Open-topped nose of a spraying drone: it carries electronics, two arms and two legs. 3,000 a year. Millimetres: x from the centreline, y forward, z from the ground.

- Rails 25 wide, 50 high at x ±99, ending at y 104, stand at z 255; M4 at x ±94, y 75 and 96.
- Arm tubes, eight-sided, 35 across flats: axis level at z 282, 24° forward of square, through (±130.5, 173). Their seals need 43.5 bores. M4 at (±110.4, 164.1) and (±73.8, 147.9).
- Each arm lifts 118 N, 409 outboard of its outer bolt.
- A 2 mm aluminium brace at z 305 ties the tops of arm tubes and rails together; their M4 bolts come down through it.
- Legs under z 252: four M4, 20 × 40, round (±90, 156), turned 57.7°; 280 N each.
- Circuit board at z 266: M3 at (±46, 222 ±28).
- Pump shelf below: M3 at (±22, 108), (±36, 202).
- Cover: M3 at (±68, 287, 344), (±114, 223, 339).
- Hoses: 12 holes at (±54, 131). Leads: 16 hole at (−11, 164).
- Rain must drain.

Many bosses at fixed places, wet duty and 3,000 a year point to one injection moulding. PA6-GF30 holds melted-in threaded inserts and, with the brace to tie the tubes' tops in metal, is stiff enough for the arm loads.

The tub opens upward, so floor, 3 mm walls, ribs and bosses all draw one way. The arm bores lie across that draw; they are cut after moulding, which saves a slide on each side.

The arm is the hard load. 118 N at 409 mm, on bolts 40 mm apart, gives a couple of 1.2 kN. The outer bolt takes the lift as well, so it pulls with 1.3 kN. Each bolt therefore gets a 10.5 mm boss that stands on a cross rib, with a 5 mm hole for an M4 insert. Ribs on both sides of the tube, 2.4 mm thick at their free edge, stiffen the floor along it.

Those ribs also dam the floor. A 3 mm drain on each side behind them is not enough, so the board's bay has its own pair at y 205.

The ribs shut in seven more pockets. Without a way out, three ahead of the rib at y 222 would hold water 6 mm deep, and two under each arm tube, behind the cross ribs, up to 8.5 mm. Each therefore has a 3 mm hole through the floor, clear of the leg sockets: at (0, 265), (±62, 235), (±113, 178) and (±83.5, 136).

The rim rises toward the nose, and a lip carries it out to the cover's edge.

The model, in build123d:

```python
"""Front tub."""

import functools
from math import atan2, cos, degrees, hypot, radians, sin, tan
from build123d import *

ROTOR_X, ROTOR_Y = 484, 330.5
ARM_Z, ARM_ANGLE, ARM_REACH = 282, 24, 303  # height of the tubes; off the cross line; hinge to rotor
CORNERS = [(1, 1), (-1, 1), (-1, -1), (1, -1)]  # front right, front left, rear left, rear right
DRAFT = 1
M4 = 4.5
FLOOR_Z, DECK_Z, TUB_WALL, BAY_Y = 252, 308, 3, 64
FRONT_PLAN = [(0, 318), (82, 291), (124, 225), (135, 146), (120, 105), (116, BAY_Y)]
FRONT_LEVELS = [(FLOOR_Z, [(0, 282), (71, 258), (113, 201), (133.5, 146), (119, 105), (115, BAY_Y + 1)]),
                (311, [(0, 301), (78, 276), (118.5, 214), (135, 146), (120, 105), (116, BAY_Y)]),
                (350, [(0, 319), (83, 293), (126.5, 230), (136, 146), (121, 105), (117, BAY_Y - 1)])]
FRONT_RIM = [(0, DECK_Z), (146, DECK_Z), (225, 335), (365, 351)]  # y, z
PORT_BORE = 43.5
PORT_END = -98
PORT_FACE = {1: -84, -1: -91}  # along the arm from the hinge, front and rear
RIB, CHEEK_Z, COVER_BOSS = 2, 268, 7  # ribs and bosses inside the tub
INSERT_M3, INSERT_M4 = (4, 5), (5, 8)  # across, long
FRONT_SCREWS = [(68, 287, 344), (114, 223, 339)]  # x, y, top of the boss
FRONT_CORES = (8, 14)  # how deep those bosses are cored
HOSE_ENTRY, HOSE_SIDE, GROMMET_HOLE = -171, -7.5, 12  # ways through the floor
LEAD_HOLE, LEAD_HOLE_D = (-11, 164), 16  # wide enough for the pump's plug
DRAIN, DRAIN_D = (62, 76), 3
BOARD_DRAIN_Y = 205  # the arms' cheeks dam the board's bay, so it has drains of its own
POCKET_DRAINS, NOSE_DRAIN = [(62, 235), (113, 178), (83.5, 136)], (0, 265)  # one for each pocket that the ribs shut in, clear of the leg sockets
GASKET_GAP = 1.3
RIM_LIP = 2.8
RAIL_X = 99
RAIL_W = 25
RAIL_L = 208
RAIL_BOLT_X, RAIL_BOLTS_Y = 94, (75, 96)
NOTCH_GAP = 1.2  # beside each rail in the tub's rear wall, filled by a foam strip
ROOT_AF = 35
ROOT_FROM = -154
ROOT_BOLTS = (-106, -146)
SKID_X = 206
SKID_RAKE = 35
LEG_X = 90
LEG_Y = 156
LEG_SCREW = (10, 20)
FOAM_D = 34
SHELF_POSTS = [(-22, 108), (22, 108), (-36, 202), (36, 202)]
BOARD_Y = 222
BOARD_Z = 266
BOARD_HOLE = (46, 28)
HINGE_X = ROTOR_X - ARM_REACH * cos(radians(ARM_ANGLE))
HINGE_Y = ROTOR_Y - ARM_REACH * sin(radians(ARM_ANGLE))
FLOOR_TOP = FLOOR_Z + TUB_WALL
SKID_LEAN = atan2(SKID_X - LEG_X, FLOOR_Z - FOAM_D / 2)
LEG_WAY = Vector(sin(SKID_LEAN), tan(radians(SKID_RAKE)), -cos(SKID_LEAN)).normalized()
NOTCH_W = RAIL_W + 2 * NOTCH_GAP
CUT = Mode.SUBTRACT


def arm_place(sx, sy):
    """On the tube's axis at the hinge, x outward."""
    return Pos(sx * HINGE_X, sy * HINGE_Y, ARM_Z) * Rot(0, 0, degrees(atan2(sy * sin(radians(ARM_ANGLE)), sx * cos(radians(ARM_ANGLE)))))


def leg_place(sx, sy):
    """Under the tub where the leg's axis meets it, x the way the leg leans."""
    return Pos(sx * LEG_X, sy * LEG_Y, FLOOR_Z) * Rot(0, 0, degrees(atan2(sy * LEG_WAY.Y, sx * LEG_WAY.X)))


def at(place, x=0, y=0, z=0):
    return tuple((place * Pos(x, y, z)).position)


def four(x, y):
    return [(sx * x, sy * y) for sx, sy in CORNERS]


def both(half):
    """A whole outline from its right half."""
    return list(half) + [(-x, y) for x, y in reversed(half) if x]


def setback(points, by):
    """The outline with each side moved inward: by one distance, or by one for each side."""
    count = len(points)
    by = by if isinstance(by, list) else [by] * count
    sides = list(zip(points, points[1:] + points[:1]))
    turn = 1 if sum(a[0] * b[1] - b[0] * a[1] for a, b in sides) > 0 else -1
    lines = []
    for (a, b), d in zip(sides, by):
        long = hypot(b[0] - a[0], b[1] - a[1])
        nx, ny = turn * (a[1] - b[1]) / long, turn * (b[0] - a[0]) / long
        lines.append((nx, ny, nx * a[0] + ny * a[1] + d))
    return [((c * e - f * b) / (a * e - d * b), (a * f - d * c) / (a * e - d * b)) for (a, b, c), (d, e, f) in zip(lines[-1:] + lines, lines)]


def stack(levels, plane=Plane.XY):
    """A flat-sided loft through (height, outline)."""
    return Solid.make_loft([Wire.make_polygon([plane.from_local_coords((x, y, z)) for x, y in points]) for z, points in levels], ruled=True)


def prism(points, z0, z1, draft=DRAFT, plane=Plane.XY):
    """An outline at z0, drawn to z1 and narrowing on the way."""
    return stack([(z0, points), (z1, setback(points, abs(z1 - z0) * tan(radians(draft))))], plane)


def oblong(w, l, x=0, y=0, corner=0):
    if corner:
        return [(x + a, y + b) for a, b in both([(w / 2 - corner, l / 2), (w / 2, l / 2 - corner), (w / 2, corner - l / 2), (w / 2 - corner, -l / 2)])]
    return [(x + a, y + b) for a, b in four(w / 2, l / 2)]


def peg(start, way, d, length, draft=0):
    """A round boss or hole from start along way, narrowing by draft."""
    plane = Plane(start, z_dir=way)
    return Solid.make_cone(d / 2, d / 2 - length * tan(radians(draft)), length, plane) if draft else Solid.make_cylinder(d / 2, length, plane)


def post(x, y, z0, z1, d, draft=DRAFT):
    return peg((x, y, z0), (0, 0, z1 - z0), d, abs(z1 - z0), draft)


def rib(a, b, z0, z1, thick=RIB):
    """An upright rib from a to b, of that thickness at its free edge."""
    way = (Vector(b) - Vector(a)).normalized()
    side = Vector(-way.Y, way.X) * (thick / 2)
    return prism([(p.X, p.Y) for p in (Vector(a) + side, Vector(b) + side, Vector(b) - side, Vector(a) - side)], z1, z0, -0.6)


def other_side(shape):
    return shape.mirror(Plane.YZ)


def front_hull(inset=0, floor=FLOOR_Z):
    """The front tub's outside, or with inset the room in it, before the rim is cut."""
    levels = [(z, setback(both(half), inset)) for z, half in FRONT_LEVELS]
    return stack(levels) if floor == FLOOR_Z else stack(levels).split(Plane.XY.offset(floor), Keep.TOP)


def above_rim(lift=0):
    return prism([(y, z + lift) for y, z in FRONT_RIM] + [(FRONT_RIM[-1][0], 500), (FRONT_RIM[0][0], 500)], -200, 200, 0, Plane.YZ)


def port_bores(sy):
    return [arm_place(sx, sy) * peg((PORT_FACE[sy], 0, 0), (-1, 0, 0), PORT_BORE, PORT_FACE[sy] - PORT_END) for sx in (1, -1)]


def rail_notch(sy, grow=0):
    return prism(oblong(NOTCH_W + 2 * grow, 9, RAIL_X, sy * BAY_Y), FLOOR_TOP - grow, DECK_Z + 1, -0.6)


def tub_fittings(sy):
    """The right side's fittings: (cheeks, saddles and bosses; bores). sy is 1 for this tub, at the nose."""
    arm, leg = arm_place(1, sy), leg_place(1, sy)
    seat = ARM_Z - ROOT_AF / 2
    flat = lambda x, y: at(arm, x, y)[:2]
    inner = -228 if sy > 0 else -192
    solid = [rib(flat(-70, side * (ROOT_AF / 2 + 1.6)), flat(inner, side * (ROOT_AF / 2 + 1.6)), FLOOR_Z + 1, CHEEK_Z, 2.4) for side in (1, -1)]
    solid += [rib(flat(s, -19), flat(s, 19), FLOOR_Z + 1, seat - 1) for s in ROOT_BOLTS]
    solid += [post(*flat(s, 0), FLOOR_Z + 1, seat, 10.5) for s in ROOT_BOLTS]
    solid += [rib(flat(ROOT_FROM - 1.3, 0), flat(ROOT_FROM - 1.3, sy * 19), FLOOR_Z + 1, CHEEK_Z - 0.5)]  # the root tube stops here
    solid += [post(*at(leg, x, y)[:2], FLOOR_Z + 1, seat - 0.5, 10) for x, y in four(*LEG_SCREW)]
    solid += [rib((RAIL_X - NOTCH_W / 2 - 1.3, sy * (BAY_Y + 2)), (RAIL_X - NOTCH_W / 2 - 1.3, sy * RAIL_L / 2), FLOOR_Z + 1, CHEEK_Z)]
    bores = [post(*flat(s, 0), seat, seat - INSERT_M4[1] - 1.5, INSERT_M4[0], 0) for s in ROOT_BOLTS]
    bores += [post(*at(leg, x, y)[:2], FLOOR_Z, FLOOR_Z + INSERT_M4[1] + 1.5, INSERT_M4[0], 0) for x, y in four(*LEG_SCREW)]
    bores += [post(RAIL_BOLT_X, sy * y, FLOOR_Z, FLOOR_TOP + 1, M4, 0) for y in RAIL_BOLTS_Y]
    bores += [rail_notch(sy), post(DRAIN[0], sy * DRAIN[1], FLOOR_Z, FLOOR_TOP + 1, DRAIN_D, 0)]
    bores += [post(*flat(HOSE_ENTRY, sy * HOSE_SIDE), FLOOR_Z - 1, FLOOR_TOP + 1, GROMMET_HOLE, 0)]
    return solid, bores


@functools.cache
def front_tub_moulding():
    inside = front_hull(TUB_WALL / 2, FLOOR_Z + 1)
    fittings, bores = tub_fittings(1)
    with BuildPart() as tub:
        add(front_hull())
        # blind grooves round the nose, and a sunken panel on each cheek, all 1.2 deep
        for side in (1, -1):
            add(front_details(side), mode=CUT)
        # along the twisted flanks a lip carries the rim out to the cover's edge
        add(prism(both(FRONT_PLAN), DECK_Z - 10, 360, 0) & prism(oblong(300, 60, y=183), DECK_Z - 10, 360, 0) & above_rim(-GASKET_GAP - RIM_LIP))
        add([front_hull(TUB_WALL, FLOOR_TOP), above_rim(-GASKET_GAP)], mode=CUT)
        # ribs and bosses
        fittings += [rib((23, 172), (23, 300), FLOOR_Z + 1, BOARD_Z - 5), rib((-1, BOARD_Y), (135, BOARD_Y), FLOOR_Z + 1, BOARD_Z - 5)]
        fittings += [post(x, y + BOARD_Y, FLOOR_Z + 1, BOARD_Z, 8) for x, y in four(*BOARD_HOLE) if x > 0]
        fittings += [post(x, y, FLOOR_Z + 1, FLOOR_Z + 9, 8) for x, y in SHELF_POSTS if x > 0]
        fittings += [cover_boss(*spot) for spot in FRONT_SCREWS]
        right = Solid.make_box(200, 400, 200, Plane((0, 0, 200)))
        for piece in fittings:
            piece = piece & inside & right
            add([piece, other_side(piece)])
        bores += [post(x, y, z + 1, z - 6.5, INSERT_M3[0], 0) + post(x, y, z - 6, z - deep, 3.8, 0.6) for (x, y, z), deep in zip(FRONT_SCREWS, FRONT_CORES)]
        bores += [post(x, y + BOARD_Y, BOARD_Z, BOARD_Z - 8, INSERT_M3[0], 0) for x, y in four(*BOARD_HOLE) if x > 0]
        bores += [post(x, y, FLOOR_Z, FLOOR_Z + 6.5, INSERT_M3[0], 0) for x, y in SHELF_POSTS if x > 0]
        bores += [post(DRAIN[0], BOARD_DRAIN_Y, FLOOR_Z, FLOOR_TOP + 1, DRAIN_D, 0)]
        bores += [post(x, y, FLOOR_Z, FLOOR_TOP + 1, DRAIN_D, 0) for x, y in POCKET_DRAINS]
        add(bores + [other_side(b) for b in bores], mode=CUT)
        add(post(*LEAD_HOLE, FLOOR_Z - 1, FLOOR_TOP + 1, LEAD_HOLE_D, 0), mode=CUT)
        add(post(*NOSE_DRAIN, FLOOR_Z - 1, FLOOR_TOP + 1, DRAIN_D, 0), mode=CUT)
    return tub.part


def cover_boss(x, y, z, d=COVER_BOSS):
    return post(x, y, z, FLOOR_Z + 1, d, -0.6)


def front_details(side):
    skin = front_hull(-5) - front_hull(1.2)
    slots = [prism(oblong(4.5, 80, side * x, 280), FLOOR_Z - 1, 288) for x in range(8, 48, 9)]
    panel = prism([(side * x, y) for x, y in [(54, 300), (54, 240), (80, 225), (125, 262)]], FLOOR_Z - 1, 296)
    return [skin & s for s in slots + [panel]]


with BuildPart() as tub:
    add(front_tub_moulding())
    add(port_bores(1), mode=CUT)

result = tub.part
```
